The gearhead's front flange carries the output shaft and bolts to the customer's machine. Zero is its joint with the ring gear; plus is outward.

- Ring gear: 30 mm outside, 24 mm bore, free back to -7.5 mm.
- Bearings: two, 8 x 16 x 5 mm, outer rings 13.6 mm inside, from -7 to -2 mm and from 3.4 to 8.4 mm. A 0.4 mm wave washer behind the front one must push it along.
- Shaft load: 150 N across at up to 26.5 mm, 150 N along either way, 6 N m of torque.
- Machine: plate against 6 mm, with an 18 mm hole for a pilot up to 4 mm long, and four M3 screws on a 24 mm circle at 45 degrees.
- Four M1.6 screws on a 27 mm circle at 0 degrees. Their heads, 3 x 1.6 mm, seat at 4 mm.
- Two 2 x 6 mm dowels on that circle at 22.5 and 202.5 degrees, half in each part.

Quantity: 3,000 yearly.

With the load at the tip, the front bearing takes 150 x 31 / 10.4 = 447 N. Both seats and the pilot must share one axis, so I turn them in one piece of brass C360, which cuts cleanly and needs no coating.

A 5 mm shoulder with a 13.6 mm bore stands between the bearings. It bears on the rear one's outer ring and backs the wave washer of the front one. The rear seat is 15.99 mm, a light press. The front one is 16.015 mm, so the wave washer can slide its bearing.

The spigot is 23.97 mm and 7 mm long, and puts the rear bearing inside the ring gear. The pilot is 18 x 3.5 mm.

Four notches, 3.2 mm wide and 2 mm deep, sink the M1.6 heads 0.4 mm below the mounting face. The M3 threads are 4 mm long in blind holes 5 mm deep, which leaves 1 mm of floor. The dowels sit in 2 mm holes, 4 mm deep, and carry 6 / (2 x 0.0135) = 222 N each.

The part in build123d (millimetres):

```python
"""Output flange."""

from typing import NamedTuple
from build123d import *

LIGHT_PRESS = 0.01  # of the rear bearing's outer ring, which its preload holds on the shoulder
SLIP = 0.03  # clearance of the spigot in the ring gear
SLIDE = 0.015  # clearance of a bearing's outer ring that a wave washer pushes along its seat
EDGE = 0.2  # broken edge
LEAD = 0.3  # lead-in chamfer
M1_6_CLEAR = 1.8
M3 = 3
M3_CORE = 2.5


class Bearing(NamedTuple):
    bore: float
    outside: float
    width: float
    inner_land: float  # outside of the inner ring
    outer_land: float  # bore of the outer ring, and of the shoulder that it bears on


OUTPUT_BEARING = Bearing(8, 16, 5, 10.6, 13.6)  # 688-2Z
GEARHEAD_D, HOUSING_L, RING_L, FLANGE_L = 30, 19, 20.5, 6
PILOT_D, PILOT_L = 18, 3.5
CASE_SCREWS, CASE_SCREW_CIRCLE, NOTCH_W, NOTCH_DEPTH = 4, 27, 3.2, 2
MOUNT_HOLES, MOUNT_CIRCLE, MOUNT_ANGLE, MOUNT_THREAD, MOUNT_DEPTH = 4, 24, 45, 4, 5  # 4 x M3 on PCD 24
FLANGE_Z = HOUSING_L + RING_L
SPIGOT_D = 24
SPIGOT_L = 7
FLANGE_SHOULDER = 5  # between the output bearings: 150 N across the shaft puts 360 N on the front one from 20.5 mm, and 447 N from the tip at 26.5 mm; it bears 590 at rest
DOWELS = 2
DOWEL_D = 2
DOWEL_ANGLE = 22.5
DOWEL_DEPTH = 4
REAR_OUTPUT_BEARING_Z = FLANGE_Z - SPIGOT_L
OUTPUT_WAVE_Z = REAR_OUTPUT_BEARING_Z + OUTPUT_BEARING.width + FLANGE_SHOULDER


def chamfered(corners):
    """The points (r, z) of a half section from its corners (d, z) or (d, z, chamfer)."""
    points = [Vector(c[0] / 2, c[1]) for c in corners]
    out = []
    for k, (corner, p) in enumerate(zip(corners, points)):
        ways = [(points[k - 1] - p), (points[(k + 1) % len(points)] - p)]
        out += [p + way.normalized() * corner[2] for way in ways] if len(corner) > 2 else [p]
    return [(p.X, p.Y) for p in out]


def half_section(corners):
    """A turned piece's half section, in the plane XZ."""
    return Plane.XZ * Face(Wire.make_polygon(chamfered(corners)))


FLANGE_SEATS = (OUTPUT_BEARING.width - SPIGOT_L, OUTPUT_WAVE_Z - FLANGE_Z)
FLANGE_SECTION = [
    (OUTPUT_BEARING.outside - LIGHT_PRESS, -SPIGOT_L, LEAD), (SPIGOT_D - SLIP, -SPIGOT_L, LEAD), (SPIGOT_D - SLIP, 0), (GEARHEAD_D, 0, EDGE),
    (GEARHEAD_D, FLANGE_L, LEAD), (PILOT_D, FLANGE_L), (PILOT_D, FLANGE_L + PILOT_L, LEAD), (OUTPUT_BEARING.outside + SLIDE, FLANGE_L + PILOT_L, LEAD),
    (OUTPUT_BEARING.outside + SLIDE, FLANGE_SEATS[1]), (OUTPUT_BEARING.outer_land, FLANGE_SEATS[1]),
    (OUTPUT_BEARING.outer_land, FLANGE_SEATS[0]), (OUTPUT_BEARING.outside - LIGHT_PRESS, FLANGE_SEATS[0])]

with BuildPart() as flange:
    revolve(half_section(FLANGE_SECTION), Axis.Z)
    with BuildSketch(Plane.XY.offset(FLANGE_L)):
        with PolarLocations(CASE_SCREW_CIRCLE / 2 + NOTCH_W / 2, CASE_SCREWS):
            SlotCenterToCenter(NOTCH_W, NOTCH_W)
    extrude(amount=-NOTCH_DEPTH, mode=Mode.SUBTRACT)
    with PolarLocations(CASE_SCREW_CIRCLE / 2, CASE_SCREWS):
        Hole(M1_6_CLEAR / 2)
    with Locations((0, 0, FLANGE_L)), PolarLocations(MOUNT_CIRCLE / 2, MOUNT_HOLES, MOUNT_ANGLE):
        Hole(M3 / 2, MOUNT_THREAD)
        Hole(M3_CORE / 2, MOUNT_DEPTH)
    with PolarLocations(CASE_SCREW_CIRCLE / 2, DOWELS, DOWEL_ANGLE):
        Hole(DOWEL_D / 2, DOWEL_DEPTH)  # H7 for an m6 dowel, which lies shut in between flange and ring

result = flange.part
```
